One gear is to serve two places on each side of a pool robot, 400,000 a year: driven by a motor shaft in the first, and driving a brush roller in the second. Measured from the outer end of a fixed bearing boss bored 16.3 mm there and narrowing inboard by 0.6 degrees a side, it meshes 48 mm off centre with an 84-tooth internal ring of module 1.5 that lies 0.8 to 8.8 mm outboard, in front of the wheel's web; inboard, the boss is at least 14.7 mm long. The motor shaft's 7 mm tip ends 19.7 mm inboard and carries a 3 x 14 mm cross pin at 25.2, with a fixed seal housing at 31.2, while the roller has a socket of the same taper, 16 mm at its mouth 15.2 inboard, and a 3.1 mm key across it from 23.2; the gear turns at 134 rpm in pool water, with up to 0.95 N m.

Both drives are met by one slot, 3.5 mm wide and 8 long, across the hub's inner end: it takes the shaft's pin or the roller's key. The hub itself, 16 mm across at the teeth, 31 long and tapered like the boss's bore, is the journal, so no separate bearing is needed. Acetal runs on the boss in water without grease.

Twenty teeth give 4.2:1 with the ring. At 0.95 N m the tooth force is 0.95 / 0.015 = 63 N. Over the 7.5 mm of face in mesh that is about 18 MPa at the root, well within acetal.

The gear must follow its boss and not the motor shaft, so the bore is 7.6 mm round the 7 mm tip and the slot lets the pin slide. Further out the bore opens to 9.6 mm, and a recess behind the teeth leaves a rim of about 2.5 mm. This keeps the walls even, so the teeth stay round as they cool. The web and the boss hold the gear endways.

CAD program (CadQuery, mm):

```python
"""Pinion. z = 0 is the teeth's inner face, 0.3 outboard of the boss's outer end; z points outboard. The hub is the journal; its slot takes a cross pin or the roller's key, and its bore floats on the drive shaft."""

from math import acos, cos, degrees, pi, radians, sin, tan
import cadquery as cq

LEAN = tan(radians(1))  # usual draft
SLIM = tan(radians(0.6))  # draft of ribs, bores and long cores
MODULE = 1.5
PINION_TEETH = 20
GEAR_W = 8
BACKLASH = 0.3
JOURNAL_D = 16
JOURNAL_L = 31
SLOT_W = 3.5
SLOT_L = 8
PLAY = 0.3
SHAFT_D = 8
TIP_D = 7


def polar(r, angle):
    return r * cos(radians(angle)), r * sin(radians(angle))


def turned(points):
    """A profile of (r, z) corners, turned about z."""
    return cq.Workplane("XZ").polyline(points).close().revolve(360, (0, 0), (0, 1))


def gear_outline(teeth, inner_r, outer_r, thicker):
    """Involute teeth of 20 degrees between two radii, one of them on +x, thicker than standard by so much."""
    pitch_r = MODULE * teeth / 2
    base_r = pitch_r * cos(radians(20))

    def involute(r):
        a = acos(min(base_r / r, 1))
        return tan(a) - a

    def half(r):
        return degrees((pi * MODULE / 2 + thicker) / (2 * pitch_r) + involute(pitch_r) - involute(r))

    outline = cq.Workplane("XY").moveTo(*polar(inner_r, -half(inner_r)))
    for k in range(teeth):
        mid = 360 * k / teeth
        outline = (
            outline
            .threePointArc(polar(pitch_r, mid - half(pitch_r)), polar(outer_r, mid - half(outer_r)))
            .lineTo(*polar(outer_r, mid + half(outer_r)))
            .threePointArc(polar(pitch_r, mid + half(pitch_r)), polar(inner_r, mid + half(inner_r)))
        )
        if k < teeth - 1:
            outline = outline.lineTo(*polar(inner_r, mid + 360 / teeth - half(inner_r)))
    return outline.close()


pitch_r = MODULE * PINION_TEETH / 2
gear = gear_outline(PINION_TEETH, pitch_r - 1.25 * MODULE, pitch_r + MODULE, -BACKLASH / 2).extrude(GEAR_W)

journal = (
    turned([(0, 0), (JOURNAL_D / 2, 0), (JOURNAL_D / 2 - SLIM * JOURNAL_L, -JOURNAL_L), (0, -JOURNAL_L)])
    .faces("<Z").edges().chamfer(0.6)
)

recess = turned([(0, 3), (pitch_r - 4.6, 3), (pitch_r - 4.4, GEAR_W), (0, GEAR_W)])

# stepped bore: the shaft's tip below the step, the shaft above it
step_z = 12 - JOURNAL_L
tip_r = TIP_D / 2 + PLAY
shaft_r = (SHAFT_D + 1.6) / 2
bore = turned([
    (0, -JOURNAL_L),
    (tip_r + SLIM * 12, -JOURNAL_L),
    (tip_r, step_z),
    (shaft_r, step_z),
    (shaft_r + LEAN * JOURNAL_L, 12),
    (0, 12),
])

# drafted slot across the journal's end
slot_end = SLOT_W / 2 + SLIM * SLOT_L
slot = (
    cq.Workplane("YZ")
    .polyline([
        (-SLOT_W / 2, SLOT_L - JOURNAL_L),
        (SLOT_W / 2, SLOT_L - JOURNAL_L),
        (slot_end, -JOURNAL_L),
        (-slot_end, -JOURNAL_L),
    ])
    .close()
    .extrude(12, both=True)
)

result = gear.union(journal).cut(recess).cut(bore).cut(slot)
```
